Design the frame of a screw terminal for copper wires of 8 to 38 mm2, about 3.7 to 8 mm across. Annual need: 200,000.

A copper strap, 11 wide and 4 thick, carries the current; its underside at the terminal's centre is the datum. Your part goes round the strap, holds an M8 flat-point set screw above it and takes the screw's reaction from the strap's underside. The wire enters crosswise to the strap and lies on top of it. At 5 N m the screw pushes with 3.1 kN.

It stands in an insulating bay 14 long in the strap's direction, open at both sides, with its floor 6.5 below the datum. Across, keep within 20. A thin wire must not be able to escape beside the screw. Expect damp air.

The current stays in the strap, so this piece needs only strength: 2 mm mild steel, stamped, formed and nickel plated.

Two legs stand 8.5 mm apart inside. That admits the 8 mm wire, yet the M8 screw leaves only 0.25 each side, so a thin wire stays under it. At the ridge there is 14 mm of height above the strap.

The strap runs through windows of 11.3 x 4.3. Beside them the legs keep four strips of 3.35 x 2 mm, at 3,125 / 26.8 = 117 MPa. Below, a 6 mm sill carries half the thrust over 11.3 mm: 1,562 x 11.3 / 8 / 12 = 184 MPa, under the steel's 235.

The top is an arch, which passes the thrust into the legs. The thread runs in a drawn collar that stands 0.7 above the ridge. It is 2.7 mm long there and longer at the sides, without a separate nut.

CAD program (CadQuery, mm):

```python
"""Bridge. The wire screw runs in its drawn collar and fills the room between its legs; the strap in its windows takes the thrust.
The origin is at the feet of its legs, 6 below the strap's underside."""

from math import cos, radians, tan
import cadquery as cq

PLAY = 0.3
BRIDGE_W = 18
BRIDGE_L = 12.5
BRIDGE_T = 2
NECK_D = 9.6
NECK_H = 0.7
CROWN_R, CROWN_SLOPE, SHOULDER_R = 6, 25, 2.5  # inside the bridge's arch
STRAP_W = 11
STRAP_T = 4
SILL, WIRE_ROOM = 6, 14  # up the bridge's legs, for wires of 8 to 38 mm2
WIRE_SCREW = (8, 1.25, 16)
BRIDGE_H = SILL + STRAP_T + WIRE_ROOM + BRIDGE_T
WINDOW_W, WINDOW_H = STRAP_W + PLAY, STRAP_T + PLAY


def arch(thickness):
    """Solid block under an arch of two shoulders and a crown, this far outside the bridge's inner face."""
    leg, slope = BRIDGE_L / 2 - BRIDGE_T + thickness, radians(CROWN_SLOPE)
    apex = BRIDGE_H - BRIDGE_T - CROWN_R + (CROWN_R + thickness) / cos(slope)
    shoulder = apex - leg * tan(slope)
    return (
        cq.Workplane("YZ")
        .polyline([(-leg, 0), (-leg, shoulder), (0, apex), (leg, shoulder), (leg, 0)])
        .close()
        .extrude(BRIDGE_W / 2, both=True)
        .edges("|X and (not <Z) and (not >Z)")
        .fillet(SHOULDER_R + thickness)
        .edges(">Z")
        .fillet(CROWN_R + thickness)
    )


neck = (
    cq.Workplane("XY", origin=(0, 0, BRIDGE_H - BRIDGE_T))
    .circle(NECK_D / 2)
    .extrude(BRIDGE_T + NECK_H)
)
screw_hole = cq.Workplane("XY").circle(WIRE_SCREW[0] / 2).extrude(BRIDGE_H + NECK_H)
windows = cq.Workplane("XY", origin=(0, 0, SILL)).box(
    WINDOW_W, BRIDGE_L, WINDOW_H, centered=(True, True, False)
)

bridge = arch(BRIDGE_T).union(neck).cut(arch(0)).cut(screw_hole).cut(windows)

result = bridge
```
